Design the outboard half of a 92 mm mecanum wheel for a toy vehicle. The datum is the axle and the wheel's middle plane, where an inboard plate meets this one. Nine rollers, 35 mm long and 17.4 mm across, turn on 2 mm pins 46 mm long. The pins, one at 0°, cross the middle plane at radius 37.3 mm, 45° to the axle, their outer ends leading clockwise seen from outside. Each roller's hard core ends 18.7 mm from its middle. The inboard plate takes three 2.3 mm screws at radius 15 mm, at 0, 120 and 240°, and has a 3 mm peg, 1.2 mm high, at radius 16 mm and 180°. A 4.5 mm hole through its floor, at radius 10 mm and 30° anticlockwise seen from outside, is there for the stub of this plate's sprue. An M2 screw on the axle holds the wheel and a cap 44.2 mm across, whose rim lies 13 to 17 mm outboard. One roller's end may carry 100 N. The plate shows, and 200,000 are made a year.

The pins lie at 45°, so round holes for them would need nine slanting slides. I give each pin a seat that is open toward the middle plane instead. The plate then leaves its mould straight along the axle, and the inboard plate closes the seats. Their flared mouths lead the pins in.

Moulded ABS suits a visible part with this much shape. A dish with a 1.3 mm floor takes the cap, and nine swept arms run from it to the pins' ends, with edges rounded by 2.6 mm. Flat faces 18.9 mm along each pin leave the roller's core 0.2 mm of play.

The floor has 2.5 mm holes for the four screws and a 3.2 mm hole for the peg. With three equal screws the plates could go together in three positions, and the peg allows one. The sprue stands on the floor's hidden side, at radius 10 mm and 30°, so no gate mark shows. Its stub enters the inboard plate's 4.5 mm hole, so the plates still meet.

The model, in CadQuery:

```python
"""Outer plate B."""

import math
import cadquery as cq

THIN = 1.3
WALL_FILLET = 0.75
CLEAR = 2.5
PIN_SEAT = 2.06
ROLLERS = 9
ROLLER_CIRCLE = 37.3
ROLLER_PIN = 46
TIP_AT, TIP_R, THRUST_AT = 21.3, 4.6, 18.9  # along the roller's pin
DISH_R, DISH_TOP, PLATE_R = 22.4, 20, 34.5
ARM = [(-4.8, -4.8, 4.6), (16, -4.6, 26), (34, 4.2, 4), (24, 15.4, 4), (6.5, 5.4, 8), (-4.8, 4.8, 4.6)]  # from its tip toward the hub
ARM_SWEEP, ARM_BANK, ARM_RISE, ARM_UNDER, ARM_EDGE = 48.5, 9, 1.5, 3.6, 2.6
PLATE_SCREW_R = 15
PLATE_PEG_R = 16


def slope(angle):
    return math.tan(math.radians(angle))


def polar(radius, angle):
    return radius * math.cos(math.radians(angle)), radius * math.sin(math.radians(angle))


def outline(points, height, inset=0):
    """A counterclockwise wire with corners (x, y, radius), whose sides are moved in by inset."""
    spots = [cq.Vector(p[0], p[1], height) for p in points]
    ways = [(b - a).normalized() for a, b in zip(spots, spots[1:] + spots[:1])]
    turns = []
    for k, spot in enumerate(spots):
        u, v, radius = ways[k - 1], ways[k], points[k][2]
        sine = u.cross(v).z
        spot = spot + (v - u) * (inset / sine)
        if radius:
            radius -= inset * math.copysign(1, sine)
        half = u.getAngle(v) / 2
        reach = radius * math.tan(half)
        middle = spot + (v - u).normalized() * (radius / math.cos(half) - radius)
        turns.append((spot - u * reach, middle, spot + v * reach, radius))
    edges = []
    for k, (start, middle, end, radius) in enumerate(turns):
        edges.append(cq.Edge.makeLine(turns[k - 1][2], start))
        if radius:
            edges.append(cq.Edge.makeThreePointArc(start, middle, end))
    return cq.Wire.assembleEdges(edges)


def turned(profile):
    """A profile (radius, height) revolved about z."""
    return cq.Workplane("XZ").polyline(profile).close().revolve(360, (0, 0, 0), (0, 1, 0))


def around(tool):
    """Copies of a solid about z, one for each roller."""
    return tool.newObject([
        tool.val().rotate(cq.Vector(0, 0, 0), cq.Vector(0, 0, 1), 360 / ROLLERS * k) for k in range(ROLLERS)
    ])


axis, seat = cq.Plane(origin=(ROLLER_CIRCLE, 0, 0), xDir=(1, 0, 0), normal=(0, 1, 1)), PIN_SEAT / 2 + 0.02

# A swept arm, drawn flat and then set at the roller's tip
blade = (
    cq.Location(axis.toWorldCoords((0, 0, TIP_AT)), cq.Vector(0, 0, 1), 180 + ARM_SWEEP)
    * cq.Location(cq.Vector(0, 0, 0), cq.Vector(1, 0, 0), -ARM_BANK)
    * cq.Location(cq.Vector(0, 0, 0), cq.Vector(0, 1, 0), -ARM_RISE)
)
arm = (
    cq.Workplane("XY")
    .add(outline(ARM, -ARM_UNDER))
    .toPending()
    .extrude(TIP_R + ARM_UNDER)
    .faces(">Z").edges().fillet(ARM_EDGE)
    .faces("<Z").edges().fillet(ARM_EDGE)
)
arm = cq.Workplane(obj=arm.val().moved(blade))

# Room for a roller, which widens away from its thrust face
ROOM = [(-9.8, 12, 0), (-7.5, -7.5, 6.8), (7.5, -7.5, 6.8), (9.8, 12, 0)]
room = cq.Solid.makeLoft([outline(ROOM, 4, -(THRUST_AT - 4) * slope(5)), outline(ROOM, THRUST_AT)], True)
room = cq.Workplane(obj=room.moved(cq.Location(axis)))

# The open seat of a pin
corner = [axis.toWorldCoords((0, y, z)) for y, z in ((-seat, 15), (-seat, ROLLER_PIN / 2 + 0.1), (seat, ROLLER_PIN / 2 + 0.1))]
flare = [(seat - 0.02, 18), (seat + 0.035, 13), (seat + 0.58, 12), (seat + 0.66, 5)]  # its mouth is flared
mouth = (
    cq.Workplane("XZ")
    .polyline([(ROLLER_CIRCLE + x, z) for x, z in flare] + [(ROLLER_CIRCLE - x, z) for x, z in reversed(flare)])
    .close()
    .extrude(-25)
)
slot = (
    cq.Workplane("YZ", origin=(30, 0, 0))
    .polyline([*[(p.y, p.z) for p in corner], (corner[2].y + 0.15, 6), (corner[0].y, 6)])
    .close()
    .extrude(15)
    .intersect(mouth)
)

# The dish, its nine swept arms and the open seats of the pins
back = turned([(DISH_R + 0.9, -1), (PLATE_R, -1), (PLATE_R - 1.2, 15.2), (DISH_R + THIN, DISH_TOP - 2.2)])
back = back.edges(">Z").fillet(WALL_FILLET)
inside_r = DISH_R - 0.35
inside = turned([(0, THIN), (inside_r, THIN), (inside_r + (DISH_TOP + 3 - THIN) * slope(1), DISH_TOP + 3), (0, DISH_TOP + 3)])
inside = inside.faces("<Z").edges().fillet(WALL_FILLET)
dish = (
    turned([(0, 0), (PLATE_R - 3, 0), (PLATE_R - 3, 14.4), (PLATE_R - 0.3, 14.4), (PLATE_R, 16.2), (DISH_R + 5, DISH_TOP - 1.4), (DISH_R + 1.1, DISH_TOP), (0, DISH_TOP)])
    .union(around(arm))
    .cut(back)
    .cut(inside)
    .cut(around(room))
    .cut(around(slot))
)

PLATE_SCREWS = [polar(PLATE_SCREW_R, angle) for angle in (0, 120, 240)]
PLATE_PEG = (-PLATE_PEG_R, 0)

screws = cq.Workplane("XY", origin=(0, 0, -1)).pushPoints([(0, 0), *PLATE_SCREWS]).circle(CLEAR / 2).extrude(3)
peg = cq.Workplane("XY", origin=(0, 0, -1)).center(*PLATE_PEG).circle(3.2 / 2).extrude(3)

result = dish.mirror("XZ").cut(screws).cut(peg)
```
